- Seat for a motor bracket on the sloping end of a welded arm.
- Datum: the seat's face, on the line square to it through the bracket's turning axis, which is 212 above. y runs up the slope, x across from the arm's middle.
- The arm is 160 wide, and its end slopes at 45 degrees. Its level top and bottom planes cut the seat's face at y = 298 and −268. The arm's plates end 20 below the face.
- Bracket foot: 143 × 510, with M20 screws at x −27 and 51, y ±222, and 12 mm dowels at x 12, y ±222.
- The drive's peak torque, 6,850 N m, acts about the bracket's axis. The seat must be true after the arm is welded.
- People walk past the lower edge. 200 a year.

Peak torque pulls on one pair of screws: 6,850 / 0.444 = 15.4 kN, or 7.7 kN each. The pad is 20 mm thick, so an M20 has a full diameter of thread, tapped right through. Behind the lower pair the arm's 10 mm bottom plate slants across, 3 mm past the pad's back at the drill's edge. There the drill runs 6 mm past the back, which takes it 2 mm into that plate, and a tap with a lead of two threads follows.

A flat bar of S235, 160 wide, already has the arm's width, so only its ends are sawn. Both are cut at 45 degrees, to run on in the arm's level top and bottom. That would leave a knife edge at the lower end, which is ground blunt; the face starts 14 mm further up and is 552 long.

The face is milled, and the threads and dowel holes are made, after the pad is welded on. The bar is therefore 25 mm thick, and the milling takes it down to 20. The dowel holes are reamed 13 deep and stay blind.

CAD program (FreeCAD, mm):

```python
"""Head pad."""

import FreeCAD as App
import Part
from FreeCAD import Vector
from math import cos, radians, sin

LOADING_HEIGHT = 1024.4
FIXTURE_LENGTH = 2600
TAIL_FACE_X = 1320
SLOPE = 45  # of the arms' ends
BEAM_Z = 885
BEAM_L = 2600
BEAM_H = 400
FLANGE_T = 30
ARM_W = 160
ARM_X = BEAM_L / 2 + FLANGE_T + ARM_W / 2
PAD_T = 20
HEAD_PAD_N = -212
FACEPLATE_BOSS = 148
HEAD_X = TAIL_FACE_X - FIXTURE_LENGTH - FACEPLATE_BOSS
BRACKET_BOLT_X = (-9, 69)
BRACKET_BOLT_Y = 222

DOWN = Vector(0, 0, -1)


def tapped(spots, d, depth):
    return [Part.makeCylinder(d / 2, depth, Vector(x, y, 0), DOWN) for x, y in spots]


def reamed(spots, d, depth):
    pilot, deep = pilot_of(d, depth)
    cutters = []
    for x, y in spots:
        bore = Part.makeCylinder(d / 2, deep, Vector(x, y, 0), DOWN)
        point = Part.makeCone(d / 2, 0, 0.3 * pilot, Vector(x, y, -deep), DOWN)
        cutters.append(bore.fuse(point))
    return cutters


def pilot_of(d, depth):
    """Diameter and full depth of the drill that opens a reamed hole."""
    return d - 0.2, depth + 1.5


def drill(part, *patterns):
    """Takes patterns of holes out of the part being built."""
    for cutters in patterns:
        for cutter in cutters:
            part = part.cut(cutter)
    return part


def up_slope(n, z):
    """Where a plane parallel to the seat, n off the turning axis, crosses the level z above the arm's mid-height; measured up the slope from that axis."""
    return (z + BEAM_Z - LOADING_HEIGHT - n * cos(radians(SLOPE))) / sin(radians(SLOPE))


BRACKET_BOLTS = [(x, y) for x in BRACKET_BOLT_X for y in (-BRACKET_BOLT_Y, BRACKET_BOLT_Y)]
BRACKET_DOWELS = [(sum(BRACKET_BOLT_X) / 2, y) for y in (-BRACKET_BOLT_Y, BRACKET_BOLT_Y)]
HEAD_PAD_HOLES = {
    "bolts": tapped([(x + HEAD_X + ARM_X, y) for x, y in BRACKET_BOLTS], 20, PAD_T),
    "dowels": reamed([(x + HEAD_X + ARM_X, y) for x, y in BRACKET_DOWELS], 12, 13)}
HEAD_PAD_ENDS = up_slope(HEAD_PAD_N, -BEAM_H / 2), up_slope(HEAD_PAD_N, BEAM_H / 2)
PAD_TIP = 7


def make_head_pad():
    low, high = HEAD_PAD_ENDS
    side = [(low + PAD_TIP, -PAD_TIP), (low + PAD_T, -PAD_T), (high + PAD_T, -PAD_T), (high, 0), (low + 2 * PAD_TIP, 0)]
    outline = Part.makePolygon([Vector(-ARM_W / 2, y, z) for y, z in side + side[:1]])
    part = Part.Face(outline).extrude(Vector(ARM_W, 0, 0))
    return drill(part, *HEAD_PAD_HOLES.values())


result = make_head_pad()
Part.show(result)
```
